- Closes the top of a soil tester's upright column and locks its carrying handle.
- The column is a square steel tube, 100 x 100 mm outside, 3 mm wall, 6 mm outer corners.
- The handle is a 22 mm round bar that passes crosswise through the column. Its axis lies 15 mm below the tube's end, on the centre line.
- An M6 x 10 set screw from above must press on the bar with about 1 kN, so that it can't slide out, yet can be drawn when the column is stripped.
- The screw may not stand out on top, where hands go.
- Rain; 100 a year.

The closing plate can hold the locking screw too, which saves a boss inside the tube. It is 100 x 100 mm with 6 mm corners, so it matches the column's outline and is welded on from outside.

Its thickness follows from the screw. The top of the bar lies 15 - 11 = 4 mm below the tube's end. With a 6 mm plate, a 10 mm screw touches the bar just as its own top comes level with the plate. It also has six turns of M6 thread, ample for 1 kN.

I cut the blank by laser from S235, which welds readily to the tube, with the one M6 hole in the middle. The column and its cap are then powder coated together.

CAD program (FreeCAD, mm):

```python
"""Column cap."""

import FreeCAD as App
import Part
from FreeCAD import Vector

COLUMN = 100
CAP_T = 6


def make_column_cap():
    cap = Part.makeBox(COLUMN, COLUMN, CAP_T, Vector(-COLUMN / 2, -COLUMN / 2, 0))
    corners = [e for e in cap.Edges
               if abs(e.Vertexes[0].Z - e.Vertexes[-1].Z) > CAP_T / 2]
    cap = cap.makeFillet(6, corners)
    return cap.cut(Part.makeCylinder(6 / 2, CAP_T + 2, Vector(0, 0, -1)))


result = make_column_cap()
Part.show(result)
```
